The stator core of a six-pole servo motor is a 150 mm stack of these sheets. Sizes are from the motor's axis.

- The rotor is 89.8 mm across and brings 1.7 mWb a pole, with a peak field of 0.375 T in the gap.
- Top speed is 3,500 rpm, so the iron sees 175 Hz.
- An aluminium housing is shrunk on, bored 137.75 mm.
- There are 36 coil sides, each 58 wires of 1.06 mm, in liners with a 0.5 mm wall. The wires enter from the bore.
- The stack must hold together before it is wound, without anything standing out from its rim.
- The motor is sealed and has no fan, so iron loss matters.
- 2,000 stacks a year, 600,000 sheets.

At 175 Hz in a closed motor, plain steel would waste too much heat, so the sheet is 0.5 mm M400-50A, bought with its insulating coat. At 600,000 a year a progressive die is the clear process.

The bore is 91 mm, for a 0.6 mm gap. Teeth have parallel flanks 2.2 mm apart, so the flux density stays even along them: 0.375 T x 7.9 mm of slot pitch / 2.2 mm is about 1.35 T. Behind the slots 5 mm of yoke carries half a pole's flux at about 1.1 T. Slots end in a full round, and their 2.4 mm mouths let the wire in.

Six notches of 1.5 mm radius in the 138 mm rim take the weld seams below the surface. Each lies behind a tooth, where the yoke has iron to spare.

The model, in build123d:

```python
"""Stator lamination."""

import math
from build123d import *

STATOR_D, STATOR_BORE = 138, 91
SHEET = 0.5
SLOTS = 36
SLOT_ANGLE = 360 / SLOTS
TOOTH, SLOT_OPENING, SLOT_TOP, SLOT_BOTTOM = 2.2, 2.4, 46.6, 64
SLOT_R = (SLOT_BOTTOM * math.sin(math.pi / SLOTS) - TOOTH / 2) / (1 + math.sin(math.pi / SLOTS))  # the slot's round bottom
WELD_NOTCH_R, WELD_NOTCHES, WELD_START = 1.5, 6, 30


def tan(degrees):
    return math.tan(math.radians(degrees))


def corners(points):
    """For each point (x, y) or (x, y, radius) of a closed outline: where its rounding starts, its middle and its end."""
    found = []
    for before, point, after in zip([points[-1], *points], points, [*points[1:], points[0]]):
        here = Vector(*point[:2])
        back, on = (Vector(*before[:2]) - here).normalized(), (Vector(*after[:2]) - here).normalized()
        radius, half = point[2] if len(point) == 3 else 0, math.acos(max(-1, back.dot(on))) / 2
        middle = here + (back + on).normalized() * (radius / math.sin(half) - radius) if radius else here
        found.append((here + back * (radius / math.tan(half)), middle, here + on * (radius / math.tan(half))))
    return found


def outline(points, plane=Plane.XY):
    """A face through points (x, y) or (x, y, corner radius)."""
    bends, edges = corners(points), []
    for (start, middle, end), following in zip(bends, [*bends[1:], bends[0]]):
        if start != end:
            edges.append(Edge.make_three_point_arc(start, middle, end))
        if end != following[0]:
            edges.append(Edge.make_line(end, following[0]))
    return plane * Face(Wire(edges))


def slot_half_width(x, inset=0):
    """The teeth have parallel flanks."""
    return x * tan(SLOT_ANGLE / 2) - (TOOTH / 2 + inset) / math.cos(math.radians(SLOT_ANGLE / 2))


def both_sides(points):
    return [*points, *[(p[0], -p[1], *p[2:]) for p in reversed(points)]]


SLOT = both_sides([(STATOR_BORE / 2 - 1, SLOT_OPENING / 2), (SLOT_TOP, SLOT_OPENING / 2), (SLOT_TOP, slot_half_width(SLOT_TOP)),
                   (SLOT_BOTTOM, slot_half_width(SLOT_BOTTOM), SLOT_R)])
SLOT_ANGLES = [SLOT_ANGLE * (k + 0.5) for k in range(SLOTS)]

with BuildPart() as sheet:
    with BuildSketch():
        Circle(STATOR_D / 2)
        Circle(STATOR_BORE / 2, mode=Mode.SUBTRACT)
        with PolarLocations(0, SLOTS, SLOT_ANGLES[0]):
            add(outline(SLOT), mode=Mode.SUBTRACT)
        with PolarLocations(STATOR_D / 2, WELD_NOTCHES, WELD_START):
            Circle(WELD_NOTCH_R, mode=Mode.SUBTRACT)
    extrude(amount=SHEET)

result = sheet.part
```
